Between a robot's wrist motor and its second gear stage runs a short shaft that takes torque from one wheel and passes it on to another. Along the shaft from the outer face of its first bearing: taper roller bearings 20 x 42 x 15 fill 0 to 15 and 69 to 84 mm, the driving wheel with a 27 mm bore and a keyway for an 8 x 7 key fills 24 to 48, and the driven wheel, 87 teeth of module 2, 20°, unshifted, lies at 50 to 67 on an axis 106 mm away. The shaft carries 73 N m, with peaks of 146 N m, in oil. The makers need 1,500 a year.

A centre distance of 106 mm and 87 teeth of module 2 leave 19 teeth for the pinion. That is above the undercut limit of 17, so it needs no profile shift. The root is 33 mm across, thick enough to cut the teeth straight into the shaft instead of fitting a separate pinion.

It is turned from 16MnCr5, hobbed, case-hardened, and ground on flanks and seats. The teeth run from 48 to 67 mm, and their inner end face is the shoulder against which the wheel is pressed.

The wheel's seat is 27.03 mm, 0.03 over the bore, with a closed keyway 20 mm long and 4 mm deep. At 146 N m a plain 27 mm section sees 38 MPa in torsion, which leaves room for the keyway's notch. Both bearing journals are 20.03 mm, so the cones are pressed on at the bench. Their shoulders are the 27 mm steps.

The model, in FreeCAD:

```python
"""Wrist first layshaft. It lies along z, and the outer face of its first bearing is at z = 119."""

import math
import FreeCAD as App
import Part
from FreeCAD import Vector

PRESS = 0.03
SET = 0.01
LAY_SEAT, LAY_JOURNAL = 27, 20 + PRESS  # taper roller bearing 32004 X


def polar(r, angle, z=0):
    return Vector(r * math.cos(math.radians(angle)), r * math.sin(math.radians(angle)), z)


def bush(outside, edge):
    """The section of a piece, from its outside's (diameter, from, to) steps."""
    points = []
    for k, (d, a, b) in enumerate(outside):
        rises = k == 0 or outside[k - 1][0] < d - 2 * edge
        falls = k == len(outside) - 1 or outside[k + 1][0] < d - 2 * edge
        points += [(d - 2 * edge, a), (d, a + edge)] if rises else [(d, a)]
        points += [(d, b - edge), (d - 2 * edge, b)] if falls else [(d, b)]
    return points + [(0, outside[-1][2]), (0, outside[0][1])]


def turned(profile):
    """A body of revolution about z, from (diameter, height)."""
    # The section lies toward -x, so that the seam falls in a gap between teeth and away from the keyway
    points = [Vector(-d / 2, 0, z) for d, z in profile]
    section = Part.Face(Part.makePolygon(points + points[:1]))
    return section.revolve(Vector(0, 0, 0), Vector(0, 0, 1), 360)


def tip(gear):
    module, teeth, shift, _ = gear
    return module * (teeth + 2 + 2 * shift)


def cut_teeth(blank, gear, low, high):
    """Involute teeth of 20 degrees in a turned blank; one tooth points along x."""
    m, count, shift, backlash = gear
    pressure = math.radians(20)
    base, root, past = m * count / 2 * math.cos(pressure), m * (count / 2 - 1.25 + shift), tip(gear) / 2 + 0.1

    def involute(a):
        return math.tan(a) - a

    def half(r):
        thickness = m * (math.pi / 2 + 2 * shift * math.tan(pressure)) - backlash
        return math.degrees(thickness / (m * count) + involute(pressure) - involute(math.acos(min(base / r, 1))))

    def at(r, way, k):
        return polar(r, 360 * k / count + way * half(r), low)

    radii = [base + (past - base) * t for t in (0, 0.1, 0.3, 0.62, 1)]
    edges = []
    for k in range(count):
        rise = [at(r, -1, k) for r in radii]
        fall = [at(r, 1, k) for r in reversed(radii)]
        edges += [
            Part.LineSegment(at(root, -1, k), rise[0]),
            Part.Arc(*rise[:3]),
            Part.Arc(*rise[2:]),
            Part.LineSegment(rise[-1], fall[0]),
            Part.Arc(*fall[:3]),
            Part.Arc(*fall[2:]),
            Part.LineSegment(fall[-1], at(root, 1, k)),
            Part.LineSegment(at(root, 1, k), at(root, -1, k + 1)),
        ]
    teeth = Part.Face(Part.Wire([e.toShape() for e in edges])).extrude(Vector(0, 0, high - low))
    gaps = Part.makeCylinder(past + 2, high - low, Vector(0, 0, low)).cut(teeth)
    return blank.cut(gaps)


def keyway(seat, width, sunk, middle, length):
    """Closed for a round-ended key."""
    x, r = seat / 2 - sunk, width / 2
    low, high = middle - length / 2 + r, middle + length / 2 - r
    a, b, c, d = Vector(x, -r, low), Vector(x, r, low), Vector(x, r, high), Vector(x, -r, high)
    edges = [
        Part.Arc(a, Vector(x, 0, low - r), b),
        Part.LineSegment(b, c),
        Part.Arc(c, Vector(x, 0, high + r), d),
        Part.LineSegment(d, a),
    ]
    return Part.Face(Part.Wire([e.toShape() for e in edges])).extrude(Vector(sunk + 1, 0, 0))


g = (2, 19, 0, SET)  # module, teeth, shift, backlash
faces = (167, 186)
steps = [
    (LAY_JOURNAL, 119, 134),
    (LAY_SEAT + PRESS, 134, 167),
    (tip(g), *faces),
    (LAY_SEAT, 186, 188),
    (LAY_JOURNAL, 188, 203),
]
key = (8, 4, 155, 20)

gear = turned(bush(steps, 0.5))
gear = gear.cut(keyway(LAY_SEAT + PRESS, *key))
gear = cut_teeth(gear, g, *faces)

result = gear
Part.show(result)
```
